The shaft of an oil-sealed vacuum pump leaves its housing through two lip seals with grease between them. The outer seal needs a holder that can be taken out toward the motor, seal included, without opening the pumping stages.

Distances run from the seat in the housing wall, positive toward the pump.

- Housing bore: 36 mm, 20 mm long, with a 30° lead-in 1.5 mm deep at the seat. The inner seal's face lies at 20.4 mm.
- Seat: a recess 58 x 41 mm, corners R10.5. The wall behind it is drafted, so it is 1.8 mm deep at one side and 2.9 mm at the other. Two M4 threads lie 47 mm apart on its long centreline.
- Shaft sleeve: 20 mm outside, from -5.6 to 28.4 mm.
- Lip seal: 20 x 30 x 7 mm, pressed in.
- The joint with the housing must keep oil in and air out. If the inner seal leaks, oil at 0.5 bar over the room reaches this one.
- Oil up to 90 °C.
- 4,000 a year.

The holder must centre a 30 mm seal in a 36 mm bore, seal against that bore and come out toward the motor. So it is a flanged plug, turned from 6061-T6 aluminium, with flats and screw holes milled afterwards.

- **Seal pocket.** It is 30 mm wide, 7 mm deep and open toward the pump. Behind it the bore narrows to 22 mm, a shoulder that stops leaking oil from pushing the seal out. This still clears the 20 mm sleeve by 1 mm all round.
- **O-ring groove.** Its 32 mm floor leaves 2 mm for a 2.5 mm cord, a squeeze of one fifth. It starts 2 mm from the flange, past the bore's 1.5 mm lead-in, and ends 1.7 mm short of the pocket. Over the pocket only 1 mm of wall would remain.
- **Flange.** It is 56 mm across and 4 mm thick, which carries the M4 heads. Flats 40 mm apart let it into the 41 mm recess.

The model, in build123d:

```python
"""Seal carrier."""

from build123d import *

CLEAR = {3: 3.4, 4: 4.5, 5: 5.5, 6: 6.6, 8: 9, 12: 13.5}
GROOVE_W = 3.3
SHORT_LEAD = 0.8
SEAL_D = 30
SEAL_W = 7
CARRIER_BORE = 36
CARRIER_D = 56
CARRIER_FLATS = 40
CARRIER_T = 4
CARRIER_L = 14
CARRIER_GROOVE = 2
CARRIER_PITCH = 47
CUT = Mode.SUBTRACT


def outline(corners):
    with BuildSketch(mode=Mode.PRIVATE) as sketch:
        Polygon(*[c[:2] for c in corners], align=None)
        for x, y, r in corners:
            if r:
                fillet(sketch.vertices().sort_by_distance((x, y, 0))[0], r)
    return sketch.face()


def turned(profile, at=Location(), mode=Mode.ADD):
    """A profile of (diameter, z), revolved."""
    with BuildPart(mode=Mode.PRIVATE) as body:
        revolve(Plane.XZ * outline([(d / 2, z, 0) for d, z in profile]), Axis.Z)
    add(at * body.part, mode=mode)


def bosses(plane, places, d, height, taper=0, mode=Mode.ADD):
    for place in places:
        extrude(plane * Pos(place) * Face(Wire.make_circle(d / 2)), height, dir=plane.z_dir, taper=taper, mode=mode)


def holes(plane, places, d, depth, taper=0):
    bosses(plane, places, d, -depth, taper, CUT)


def groove(d, root, z, width=GROOVE_W):
    return [(d, z), (root, z), (root, z + width), (d, z + width)]


CARRIER = [(CARRIER_D, -CARRIER_T), (CARRIER_D, 0), (CARRIER_BORE - 0.05, 0), *groove(CARRIER_BORE - 0.05, 32, CARRIER_GROOVE),
           (CARRIER_BORE - 0.05, CARRIER_L - 1), (CARRIER_BORE - 1, CARRIER_L)]
CARRIER_INSIDE = [(SEAL_D + 0.9, CARRIER_L), (SEAL_D, CARRIER_L - SHORT_LEAD), (SEAL_D, CARRIER_L - SEAL_W),
                  (22, CARRIER_L - SEAL_W), (22, -CARRIER_T)]

with BuildPart() as p:
    turned(CARRIER + CARRIER_INSIDE)
    Box(2 * CARRIER_D, CARRIER_FLATS, 4 * CARRIER_L, mode=Mode.INTERSECT)
    holes(Plane.XY, [(-CARRIER_PITCH / 2, 0), (CARRIER_PITCH / 2, 0)], CLEAR[4], CARRIER_T)

result = p.part
```
